We need a hand lever that locks a drone's folding arm; 600 a year, used outdoors. Datum: the arm's axis (z up) and the parting plane (x outboard).

The lever turns on a 6 mm pin at x = -12, z = 52, in a lug 10 mm wide on the fixed half. It opens 90 degrees upward and must then stand on a flat at z = 35.5. On the pin, a wave washer on each side of the lug, 12 mm across and 0.5 mm thick, keeps the open lever from falling shut.

It carries a roller, 12 mm across and 10 mm wide, on a 6 mm pin at x = 23, z = 48. The roller pulls on a horn of the moving half with 0.9 kN at rest, and more in a hard landing. The horn is 10 mm wide, lies between x = 0 and 16, and reaches z = 57.

It also carries a trigger, 10.8 mm wide, on a 6 mm pin at x = 98, z = 52. The trigger swings 27 degrees and needs a stop at z = 61 at both ends of its swing. An 8 mm spring at x = 111 pushes between trigger and lever. The trigger's tail must stay within a finger's reach.

Roller, horn and trigger all lie on the centre line, so the lever becomes a channel turned upside down, milled from 7075 flat bar. It is 22 mm wide with an 11.2 mm channel, which leaves two 5.4 mm cheeks, and 0.6 mm on each side of the lug for the wave washers. The three pins are pressed into both cheeks. At rest the roller's pin presses on them with 900/(2 × 5.4 × 6) = 14 MPa, which leaves plenty for a hard landing.

The 4 mm web has its underside at z = 61. That clears the horn by 4 mm and stops the trigger both ways. A shallow 8.7 mm seat keeps the spring in place.

Inboard of x = -10 the web is cut away, so the fixed lug can pass through when the lever stands up. The nose ends 16.5 mm behind the pivot, exactly the pivot's height above the flat, and so props the open lever. The outer end stops at x = 120 to leave the trigger's tail free.

CAD program (CadQuery, mm):

```python
"""Lock lever."""

import cadquery as cq

PRESS_REAM = 0.02                    # a pressed dowel's hole is reamed so much under size
LAND = 35.5
LATCH_Z = 52
LEVER_X = -12
TRIGGER_X = 98
LATCH_PIN_D = 6
ROLLER_Z = 48
ROLLER_X = 23
LEVER_W, CHANNEL_W, WEB_FROM, WEB_Z, LEVER_TOP, LEVER_END = 22, 11.2, -10, 61, 65, 120
SPRING_X = 111
SPRING_HOLE = 8.7
LEVER_SEAT = 2
LATCH_PINS = [(LEVER_X, LATCH_Z), (ROLLER_X, ROLLER_Z), (TRIGGER_X, LATCH_Z)]
LEVER_NOSE, LEVER_LOW = LEVER_X - LATCH_Z + LAND, ROLLER_Z - 7      # the open lever stands on its nose

lever = (
    cq.Workplane("XZ")
    .polyline([(LEVER_NOSE, LATCH_Z), (LEVER_X - 3, LATCH_Z - 8), (8, LATCH_Z - 8), (16, LEVER_LOW),
               (30, LEVER_LOW), (44, LATCH_Z), (76, LATCH_Z), (90, LATCH_Z - 7), (106, LATCH_Z - 7),
               (LEVER_END, WEB_Z - 2), (LEVER_END, LEVER_TOP), (LEVER_NOSE, LEVER_TOP)])
    .close()
    .extrude(LEVER_W / 2, both=True)
    .edges("|Y").edges("not >X").fillet(5.5)
)

channel = cq.Workplane("XY", origin=(0, 0, WEB_Z - 40)).box(400, CHANNEL_W, 40, centered=(True, True, False))
# the web ends short of the nose, so that the lever can stand up
nose_slot = (
    cq.Workplane("XY", origin=(WEB_FROM - 20, 0, 0))
    .box(40, CHANNEL_W, 100, centered=(True, True, False))
    .edges("|Z").fillet(3.1)
)
pin_holes = (
    cq.Workplane("XZ")
    .pushPoints(LATCH_PINS)
    .circle((LATCH_PIN_D - PRESS_REAM) / 2)
    .extrude(LEVER_W / 2, both=True)
)
spring_seat = (
    cq.Workplane("XY", origin=(SPRING_X, 0, WEB_Z))
    .circle(SPRING_HOLE / 2)
    .extrude(LEVER_SEAT, both=True)
)

result = lever.cut(channel).cut(nose_slot).cut(pin_holes).cut(spring_seat)
```
